- Lower front cover of a serving robot; sensors look out through it and over it.
- Datum: mid-plane (x), drive axle (y, forward), floor (z), in mm.
- Side shell: at z 236 it ends at y 110 and is 384 wide, and the front reaches y 230. All lean in by 1 degree downward: at the lower edge, z 62, they are y 107, 378 wide and y 227.
- Upper front cover: lower edge at z 175 at the flanks, rising to z 176 at the front.
- Chassis: two lugs with M4 threads at x ±50, z 92, front faces at y 218.
- Laser scanner: 52 across, axis at y 180. It needs a free view from z 142 to 175 over 204 degrees.
- Two stereo cameras: centred at x ±112, y 168, height 122, turned 42 degrees outward. Their windows are bonded in from behind.
- Rubber bumper: bonded on the outside from z 62 to 103, with a lead to pass inward at z 81.
- Spills and knocks; flame-retardant. Annual need: 4,000.

The scanner needs 12 degrees beyond straight sideways on each side. I cut a recess whose rear wall runs from y 176 in the middle to y 123 at the flanks, a fall of 17 degrees. Its floor slopes 1.5 degrees to the front, so spills run off outside, and a round-ended notch lets the scanner stand through it. The slope lifts the floor by 2.8 mm from its front edge to the rear of the flanks. With the front edge at z 142 it would take up to that much of the scanner's view, so I put the edge at z 139, and the floor's highest point is at z 141.8. Its underside clears the scanner's square base, which ends at z 136, by 0.6 mm.

The piece is moulded in flame-retardant ABS with 3 mm walls. Everything faces forward, so the mould opens that way and needs no slides. The camera openings, between x 70 and 165, widen inward so that the windows go in from behind.

Two wells take the M4 screws to the lugs. They lie where the bumper covers them, as do the gate and an 11 mm hole for the lead, so only two small key holes in the bumper show. A groove 3 high and 1 deep runs along the bumper's upper edge.

CAD program (CadQuery, mm):

```python
"""Nose."""

import math
import cadquery as cq

FORE = (0, 1, 0)
AFT = (0, -1, 0)
SIDES = (-1, 1)


def pairs(*spots):
    """Each spot on the left and on the right."""
    return [(side * x, *rest) for x, *rest in spots for side in SIDES]


WALL = 3
DRAFT = 1
GAP = 0.5
SLOPE = math.tan(math.radians(DRAFT))
WELL_D = 8
WELL_FLOOR = 2.5
CLEAR = {3: 3.4, 4: 4.5, 5: 5.5, 6: 6.6}  # ISO 273 medium
HALF_W, REAR_Y, FRONT_Y, REAR_N, FRONT_N = 192, -234, 230, 2.8, 2.5
HEM_Z = 62
BELT_Z = 236
SPLIT_Y = 110
SLOT_Z, SLOT_TOP, SLOT_APEX, SLOT_END = 139, 175, 176, 116  # the shelf rises 2.8 to its rear and stays below the view from z 142
BUMPER_TOP = 103
BUMPER_GROOVE = (3, 1)
EDGE_Z = 81
EYE = [(70, 119, 3), (165, 115, 6), (165, 133, 6), (70, 126, 3)]
NOSE_SCREWS, NOSE_SEAT_Y, NOSE_GATE = pairs((50, 92)), 218, (0, 228.5, 91)
SCANNER_Y = 180


def spaced(points, count):
    """So many points at even steps along a fine polyline."""
    run = [0]
    for a, b in zip(points, points[1:]):
        run.append(run[-1] + math.dist(a, b))
    inner = []
    for k in range(1, count - 1):
        s = run[-1] * k / (count - 1)
        i = sum(r <= s for r in run) - 1
        t = (s - run[i]) / (run[i + 1] - run[i])
        inner.append(tuple(u + (v - u) * t for u, v in zip(points[i], points[i + 1])))
    return [points[0], *inner, points[-1]]


def arch(place, n):
    """Half a superellipse; place(u, v) puts its unit points in space."""
    fine = []
    for k in range(361):
        c, s = math.cos(math.pi * k / 360), math.sin(math.pi * k / 360)
        r = (abs(c) ** n + abs(s) ** n) ** (1 / n)
        fine.append((c / r, s / r))
    points = spaced(fine, 17)
    step = math.dist(*points[:2])
    ways = [
        (cq.Vector(place(*b)) - cq.Vector(place(*a))) * (step / math.dist(a, b))
        for a, b in (fine[:2], fine[-2:])
    ]
    return cq.Edge.makeSpline(
        [cq.Vector(place(*p)) for p in points],
        tangents=ways,
        parameters=[float(k) for k in range(17)],
        scale=False,
    )


def peg(at, way, d, length, draft=DRAFT):
    """A boss or core pin: d across at its tip, growing along way."""
    root = d / 2 + length * math.tan(math.radians(draft))
    return cq.Solid.makeCone(d / 2, root, length, cq.Vector(at), cq.Vector(way))


def base_ring(inset, z):
    """A level ring of two arches, widest at y = 0."""
    inset += (BELT_Z - z) * SLOPE
    half, rear, front = HALF_W - inset, REAR_Y + inset, FRONT_Y - inset
    return cq.Wire.assembleEdges([
        arch(lambda u, v: (half * u, front * v, z), FRONT_N),
        arch(lambda u, v: (-half * u, rear * v, z), REAR_N),
    ])


def base_body(inset, low, high):
    return cq.Workplane(obj=cq.Solid.makeLoft([base_ring(inset, low), base_ring(inset, high)], True))


def split_y(z):
    """The joint between the base shell and the front pieces leans by the draft."""
    return SPLIT_Y - (BELT_Z - z) * SLOPE


def grown(corners, by):
    """A convex outline, anticlockwise, made larger all round."""
    out = []
    for before, (x, y, r), after in zip([corners[-1], *corners], corners, [*corners[1:], corners[0]]):
        a = (cq.Vector(x, y) - cq.Vector(*before[:2])).normalized()
        b = (cq.Vector(*after[:2]) - cq.Vector(x, y)).normalized()
        q = cq.Vector(x, y) + cq.Vector(a.y + b.y, -a.x - b.x) * (by / (1 + a.dot(b)))
        out.append((q.x, q.y, r + by))
    return out


def eye_outline(grow):
    corners = grown(EYE, grow)
    points = [(x, y) for x, y, r in corners]
    return (
        cq.Sketch()
        .polygon([*points, points[0]])
        .vertices("<X")
        .fillet(corners[0][2])
        .reset()
        .vertices(">X")
        .fillet(corners[1][2])
        .reset()
    )


def eye_core(front, rear):
    """The drafted opening for a sensor window; it widens inward."""
    depth = front - rear
    return (
        cq.Workplane("XZ", origin=(0, front, 0))
        .placeSketch(eye_outline(0), eye_outline(depth * SLOPE).moved(cq.Location(cq.Vector(0, 0, depth))))
        .loft(ruled=True)
    )


def scanner_slot(grow):
    """The recess that the scanner looks through; its shelf falls toward the front."""
    x = HALF_W + 4
    below = (
        cq.Workplane("XY", origin=(0, FRONT_Y, SLOT_Z - grow))
        .transformed(rotate=(-1.5, 0, 0))
        .rect(500, 400)
        .extrude(-30)
    )
    return (
        cq.Workplane("XY", origin=(0, 0, SLOT_Z - 10))
        .polyline([(0, SLOT_APEX - grow), (x, SLOT_END - grow), (x, 250), (-x, 250), (-x, SLOT_END - grow)])
        .close()
        .extrude(60)
        .cut(below)
    )


seats = [(x, NOSE_SEAT_Y, z) for x, z in NOSE_SCREWS]

room = base_body(WALL, HEM_Z - 5, SLOT_TOP + 3).cut(scanner_slot(WALL))
for seat in seats:
    room = room.cut(cq.Workplane(obj=peg(seat, FORE, WELL_D + 4, 20)))

# along the bumper's upper edge
groove = base_body(-1, BUMPER_TOP + GAP, BUMPER_TOP + GAP + BUMPER_GROOVE[0]).cut(
    base_body(BUMPER_GROOVE[1], HEM_Z, SLOT_Z)
)

front = (
    cq.Workplane("YZ")
    .polyline([
        (split_y(HEM_Z) + GAP, HEM_Z),
        (240, HEM_Z + 1.5),
        (240, SLOT_TOP - 2),
        (split_y(SLOT_TOP) + GAP, SLOT_TOP - GAP),
    ])
    .close()
    .extrude(200, both=True)
)

# notch for the scanner
notch = (
    cq.Workplane("XY", origin=(0, 0, SLOT_Z - 6))
    .polyline([(29.5, 150), (28, SCANNER_Y + 28.5), (-28, SCANNER_Y + 28.5), (-29.5, 150)])
    .close()
    .extrude(50)
    .edges("|Z")
    .edges(">Y")
    .fillet(27)
)

eye = eye_core(FRONT_Y, 100)

nose = (
    base_body(0, HEM_Z - 3, SLOT_TOP + 2)
    .intersect(front)
    .cut(scanner_slot(0))
    .cut(room)
    .cut(notch)
    .cut(eye)
    .cut(eye.mirror("YZ"))
    .cut(groove)
)
for x, y, z in seats:
    well = peg((x, y + WELL_FLOOR, z), FORE, WELL_D, 20)
    bore = cq.Solid.makeCylinder(CLEAR[4] / 2, WELL_FLOOR + 1.2, cq.Vector(x, y - 0.2, z), cq.Vector(FORE))
    nose = nose.cut(cq.Workplane(obj=well)).cut(cq.Workplane(obj=bore))
nose = nose.union(cq.Workplane(obj=peg(NOSE_GATE, AFT, 6, 1.5, 20)))  # gate pad under the bumper
nose = nose.cut(cq.Workplane(obj=peg((0, FRONT_Y + 2, EDGE_Z), AFT, 11, 15)))  # bumper lead

result = nose
```
